- Two per machine, ten a year.
- Holds the lower end of a free-standing guide rod upright under a moving plate. The rod must be replaceable.
- Rod: hardened steel, 8 mm h6. It passes a close hole in the 5 mm plate, which for one of the rods is 0.6 mm longer sideways, and ends 14 mm below the plate's underside.
- The plate has a 5.5 mm hole 17 mm from the rod's axis, measured front to back. It lies in front of one rod and behind the other.
- A motor's side is 17.8 mm from the rod's axis, toward the machine's middle. A cable chain passes 27 mm in front of the rod. Below the plate 33 mm are free, down to the motor's lead.
- Worst load: someone leans on the lift, which bends the rod forward with 8.3 N m.
- Tightening must be possible from above the plate and from the side.

The rod's stiffness depends on its foot, so I mill this from 6061-T6 rather than print it. The block is 38 x 20 x 16 mm and stays 7.8 mm clear of the motor.

The rod stands in an 8 mm bore on a 2 mm floor, which sets its height. A 6 mm hole through the floor lets it be pushed out. A 1 mm slit runs from the bore to the near end, and an M4 screw across it closes the grip.

One M5 from above draws the block to the plate. No dowel is needed, because the rod itself passes the plate and locates the clamp.

Where the M5 stands behind the rod, the lean tips the block about its end, 7 mm from the screw: 8300 / 7 = 1.2 kN, well within an M5's capacity.

The same piece, turned round, serves both rods.

The part in build123d (millimetres):

```python
"""Rod clamp."""

from functools import cache
from build123d import *

UP = (0, 0, 1)
DOWN = (0, 0, -1)
RIGHT = (1, 0, 0)
FRONT = (0, -1, 0)
BACK = (0, 1, 0)
STANDING = (Align.CENTER, Align.CENTER, Align.MIN)
CUT = Mode.SUBTRACT
CLEAR = {3: 3.4, 4: 4.5, 5: 5.5}  # clearance holes, ISO 273 medium
LEAD_IN = 0.5
ROD_D = 8
ROD_CLAMP, ROD_CLAMP_R, ROD_FLOOR, ROD_FLOOR_D, SLIT = (38, 20, 16), 2, 2, 6, 1  # under the shuttle plate
ROD_SEAT_U, ROD_BOLT_U, ROD_PINCH_U = 5, -12, 13.5  # from a clamp's middle


def seat(x, y, z, way=UP, along=None):
    """A place whose z axis points that way."""
    return Location(Plane(origin=(x, y, z), z_dir=way, x_dir=along or (BACK if way[0] else RIGHT)))


def block(xs, ys, zs, mode=Mode.ADD):
    with Locations((sum(xs) / 2, sum(ys) / 2, sum(zs) / 2)):
        Box(*(abs(b - a) for a, b in (xs, ys, zs)), mode=mode)


def boss(d, length, way, *starts, mode=Mode.ADD):
    with Locations(*[seat(*start, way) for start in starts]):
        Cylinder(d / 2, length, align=STANDING, mode=mode)


def drill(d, depth, way, *starts):
    boss(d, depth, way, *starts, mode=CUT)


def lead_in(d, way, *starts):
    """Chamfers the mouths of holes."""
    with Locations(*[seat(*start, way) for start in starts]):
        Cone(d / 2 + LEAD_IN, d / 2, LEAD_IN, align=STANDING, mode=CUT)


def about(size, middle=0):
    return middle - size / 2, middle + size / 2


@cache
def make_rod_clamp():
    """Hangs under the plate and holds a rod upright; the rod, which passes the plate, clocks it like a dowel.
    Origin: the middle of its underside; x runs front to back in the machine, and the top meets the plate.
    Where the plate's hole for the rod is the longer one, the M5 is tightened with the lift run down, so that the rod takes the spacing of the lift's bushes."""
    long, wide, high = ROD_CLAMP
    with BuildPart() as clamp:
        with BuildSketch():
            RectangleRounded(long, wide, ROD_CLAMP_R)
        extrude(amount=high)
        drill(ROD_FLOOR_D, high, UP, (ROD_SEAT_U, 0, 0))
        drill(ROD_D, high, UP, (ROD_SEAT_U, 0, ROD_FLOOR))
        lead_in(ROD_D, DOWN, (ROD_SEAT_U, 0, high))
        drill(5, high, UP, (ROD_BOLT_U, 0, 0))  # M5
        drill(4, wide, FRONT, (ROD_PINCH_U, wide / 2, high / 2))  # M4
        drill(CLEAR[4], wide / 2, FRONT, (ROD_PINCH_U, wide / 2, high / 2))
        block((ROD_SEAT_U, long / 2), about(SLIT), (0, high), CUT)
    return clamp.part


result = make_rod_clamp()
```
